Shell at the top of a robot's column, with its screen and stop button. Heights are from its lower rim, on the robot's axis.
- Below: a ring of radius 200, with a lip 3 high at radii 196.5 to 198.15.
- Steel tabs at radius 195.8 have M4 threads 12 up, at 105, 180 and 255 degrees from the front.
- Touch screen: glass 190 × 114, body behind it 165 × 97, on a foam gasket squeezed to 2; centre of the gasket's seat 96 up and 152 ahead, leaning back 18 degrees.
- Three camera lenses of 10 mm, 20 up, at x = −28, 3 and 28, behind a plastic window that is glued in from inside and fills a 12 mm hole before each.
- Behind, within reach: a 22 mm stop button for panels to 5 mm, and a 50 mm loudspeaker.
- Above, at 169: a lit neck with a foot of radius 108, and a ring-shaped circuit board of 86 mm with its plug 36 behind the axis. A 50 mm spigot passes down the middle; three screws on radius 35 come up from inside.
- Wiped wet every day; water must not reach the board. 1,000 a year.

Screen, lenses, button and crown all need different faces, and a single ABS moulding, 3.5 mm thick and painted, gives them without seams that water could enter. The front is scooped out round a pod that carries the screen at 18 degrees. Its opening is 166 wide, so the glass laps it by 12 on each side. One slide forms this opening and the three 12 mm lens holes.

The back has a flat leaning 15 degrees for the stop button and nineteen 3 mm speaker holes. These and the three M4 holes are drilled in a jig, for they lie across the pull.

On the crown a shallow gutter, 140 in radius, runs out where the scoop and the rear flat cut it. A dam 5 high at radius 50 rings the board. The 53 mm hole clears the spigot. Inside corners are rounded by 1.75, so that the pod's edges are no sharp notches. A rebate in the lower rim takes the ring's lip.

The model, in build123d:

```python
"""Head. Heights here are from the floor: the lower rim is at z = 1048. The front looks to -y."""

import math
from build123d import *

WALL = 3.5
INSIDE_R = WALL / 2  # where two walls of a shell meet
LIP, LAP, LAP_PLAY = 1.65, 3, 0.2  # lap joint between two shells
BASE_R = 250
COLUMN_R = 200
HEAD_Z, CROWN_Z = 1048, 1217
GUTTER_R, GUTTER_Z, DAM_R, DAM_H = 140, 1215, 50, 5  # the crown's gutter runs out at front and back, and a dam rings the neck's board
HEAD = [(COLUMN_R, HEAD_Z), (198, 1201, 8), (171, 1222, 12), (GUTTER_R, GUTTER_Z, 30), (112, CROWN_Z, 30), (0, CROWN_Z)]
SCOOP = [(-210, 1052), (-152, 1061, 12), (-127, 1176, 60), (-104, 1230)]  # (y, z)
REAR_LEAN, REAR_Y, REAR_Z = 15, 160, 1130  # flat for the stop button and speaker
STOP_X, SPEAKER_X = 45, -45
SCREEN_TILT = 18
SCREEN_Y = -152
SCREEN_Z = 1144
POD = [(-150, 55), (-103, 0, 14), (103, 0, 14), (150, 55)]  # (x, depth behind the screen)
SCREEN_HOLE_W, SCREEN_HOLE_H = 166, 100
EYE_Z, EYE_D, EYES_X = 1068, 12, (-28, 3, 28)
HEAD_SCREW_Z, HEAD_SCREW_ANGLES = 1060, (105, 180, 255)
CAP_SCREW_R, CAP_SCREW_HOLE = 35, 3.9
RISER_D = 50
NECK_PLUG_AT = (0, 36)
UP = (Align.CENTER, Align.CENTER, Align.MIN)
CLEAR = {3: 3.4, 4: 4.5, 5: 5.5, 6: 6.6}  # clearance holes, ISO 273


def sin(degrees):
    return math.sin(math.radians(degrees))


def cos(degrees):
    return math.cos(math.radians(degrees))


def tan(degrees):
    return math.tan(math.radians(degrees))


def corners_of(x, y):
    return [(-x, -y), (x, -y), (x, y), (-x, y)]


def circle_of(radius, count, start=0, centre=(0, 0)):
    return [(centre[0] + radius * cos(start + k * 360 / count), centre[1] + radius * sin(start + k * 360 / count)) for k in range(count)]


def facing(angle, radius, z):
    """A plane on the round body, so many degrees from the front: its normal points outward, its y up."""
    return Plane((radius * sin(angle), -radius * cos(angle), z), (cos(angle), sin(angle), 0), (sin(angle), -cos(angle), 0))


def outline(corners):
    """A sketch through corners (x, y) or (x, y, blend radius)."""
    with BuildSketch() as sketch:
        Polygon(*[c[:2] for c in corners], align=None)
        for x, y, *blend in corners:
            if blend and blend[0] > 0:
                fillet(sketch.vertices().sort_by_distance((x, y, 0))[0], blend[0])
    return sketch.sketch


def inset(corners, depth, least=0.5):
    """The same run of corners, moved to its left by depth."""
    ways = [(Vector(b[:2]) - Vector(a[:2])).normalized() for a, b in zip(corners, corners[1:])]
    moved = []
    for corner, a, b in zip(corners, [ways[0], *ways], [*ways, ways[-1]]):
        spot = Vector(corner[:2]) + Vector(-a.Y - b.Y, a.X + b.X) * (depth / (1 + a.dot(b)))
        blend = max(corner[2] - math.copysign(1, a.cross(b).Z) * depth, least) if len(corner) > 2 else 0
        moved.append((spot.X, spot.Y, blend))
    return moved


def wall_line(corners, depth, least=0.5):
    """The inside of a shell's wall, with no blend under least: an upright end keeps its height, so that rims are flat."""
    line = inset(corners, depth, least)
    for end, near in ((0, 1), (-1, -2)):
        run, rise = (corners[near][k] - corners[end][k] for k in (0, 1))
        if abs(rise) > abs(run):
            line[end] = (line[end][0] + (corners[end][1] - line[end][1]) * run / rise, corners[end][1])
    return line


def turned(corners):
    with BuildPart() as body:
        revolve(Plane.XZ * outline(corners), Axis.Z)
    return body.part


def core(corners, depth=0):
    """The solid inside an outline, or inside its wall; a room runs on past its open foot by the length of its first stretch."""
    line = wall_line(corners, depth) if depth else list(corners)
    if depth and corners[0][1] != corners[1][1]:
        line[0] = (2 * line[0][0] - line[1][0], 2 * line[0][1] - line[1][1])
    return turned([(0, line[0][1]), *line] + [(0, line[-1][1])] * (line[-1][0] > 0.01))


def ring(inner, outer, z0, z1):
    return turned([(inner, z0), (outer, z0), (outer, z1), (inner, z1)])


def prism(plane, corners, start, end):
    with BuildPart() as body:
        extrude(plane.offset(start) * outline(corners), end - start, plane.z_dir)
    return body.part


def bores(spots, d, z0, z1, plane=Plane.XY, mode=Mode.SUBTRACT):
    """Round holes, or pins, in the part that is being built."""
    with Locations(*[plane.location * Pos(x, y, z0) for x, y in spots]):
        Cylinder(d / 2, z1 - z0, align=UP, mode=mode)


def cut(*bodies):
    add(list(bodies), mode=Mode.SUBTRACT)


def creases(body, ridges):
    """A body's sharp edges, off its two flat ends: the ridges, or else the valleys."""
    solid, faces, found = body.solid(), {}, []
    for face in solid.faces():
        for edge in face.edges():
            faces.setdefault(edge, []).append(face)
    for edge, pair in faces.items():
        middle = edge @ 0.5
        a, b = pair[0].normal_at(middle), pair[-1].normal_at(middle)
        if a.get_angle(b) > 20 and max(abs(a.Z), abs(b.Z)) < cos(0.1) and solid.is_inside(middle + (a - b).normalized() * 0.05) != ridges:
            found.append(edge)
    return found


def blended(body, valleys=0, ridges=0, before_y=BASE_R):
    """The body with its valleys, then its ridges, rounded to these radii. A shell's inside corners are the valleys of its skin and the ridges of its hollow."""
    with BuildPart() as smooth:
        add(body)
        for radius, convex in ((valleys, False), (ridges, True)):
            if radius and (edges := [edge for edge in creases(smooth.part, convex) if edge.center().Y < before_y]):
                fillet(edges, radius)
    return smooth.part


def lap_seat(radius, z, way):
    """The rebate that takes the lip."""
    return ring(radius - WALL - 2, radius - WALL + LIP + LAP_PLAY, *sorted((z - way, z + way * LAP)))


CAP_SPOTS = circle_of(CAP_SCREW_R, 3, 30)
SCREEN = Plane((0, SCREEN_Y, SCREEN_Z), (1, 0, 0), (0, -cos(SCREEN_TILT), sin(SCREEN_TILT)))
REAR = Plane((0, REAR_Y, REAR_Z), (-1, 0, 0), (0, cos(REAR_LEAN), sin(REAR_LEAN)))
GRILLE_SPOTS = [(-SPEAKER_X, 0), *circle_of(8, 6, 0, (-SPEAKER_X, 0)), *circle_of(16, 12, 0, (-SPEAKER_X, 0))]
HEAD_HOLES = [(Plane(REAR.location * Pos(spot)), d) for spot, d in (((-STOP_X, 0), 22.3), *((spot, 3) for spot in GRILLE_SPOTS))]
HEAD_HOLES += [(facing(angle, COLUMN_R, HEAD_SCREW_Z), CLEAR[4]) for angle in HEAD_SCREW_ANGLES]


def head_body(depth):
    along_screen = Plane(SCREEN.origin, (1, 0, 0), SCREEN.y_dir)
    with BuildPart() as scoop:
        line = inset(SCOOP, -depth)
        add(prism(Plane.YZ, [*line, (SCOOP[0][0], line[-1][1])], -210, 210))
        cut(prism(along_screen, inset(POD, depth), -130, 130))
    with BuildPart() as body:
        add(core(HEAD, depth))
        cut(scoop.part)
        cut(rear_flat(depth))
    return body.part


def rear_flat(depth):
    foot = (REAR_Y + 52 * tan(REAR_LEAN), REAR_Z - 52)
    line = inset([(210, foot[1] - 6), (*foot, 10), (REAR_Y - 110 * tan(REAR_LEAN), REAR_Z + 110)], depth)
    return prism(Plane.YZ, [*line, (220, line[-1][1])], -210, 210)


def eye_pins(d, start, end, draft=0):
    with BuildPart() as eyes:
        with BuildSketch(facing(0, start, EYE_Z)):
            with Locations(*[(x, 0) for x in EYES_X]):
                Circle(d / 2)
        extrude(amount=end - start, taper=draft)
    return eyes.part


def screen_hole(start, end):
    middle = SCREEN.offset(-WALL / 2).origin.Z
    return prism(facing(0, 0, middle), [(x, z, 3) for x, z in corners_of(SCREEN_HOLE_W / 2, SCREEN_HOLE_H / 2 * cos(SCREEN_TILT))], start, end)


drilled = True

with BuildPart() as head:
    add(blended(head_body(0), valleys=INSIDE_R))  # no sharp notch round the screen's pod
    cut(blended(head_body(WALL), valleys=INSIDE_R + WALL, ridges=INSIDE_R))
    cut(lap_seat(COLUMN_R, HEAD_Z, 1))
    add(turned([(DAM_R, CROWN_Z), (DAM_R + 2, CROWN_Z), (DAM_R + 1.8, CROWN_Z + DAM_H), (DAM_R + 0.2, CROWN_Z + DAM_H)]))
    cut(screen_hole(125, 200), eye_pins(EYE_D, 160, 200))
    bores([(0, 0)], RISER_D + 3, CROWN_Z - WALL, CROWN_Z)
    bores(CAP_SPOTS, CAP_SCREW_HOLE, CROWN_Z - WALL, CROWN_Z)
    bores([NECK_PLUG_AT], 14, CROWN_Z - WALL, CROWN_Z)
    for plane, d in HEAD_HOLES if drilled else ():
        bores([(0, 0)], d, -WALL - 1.5, 1, plane)

result = head.part
```
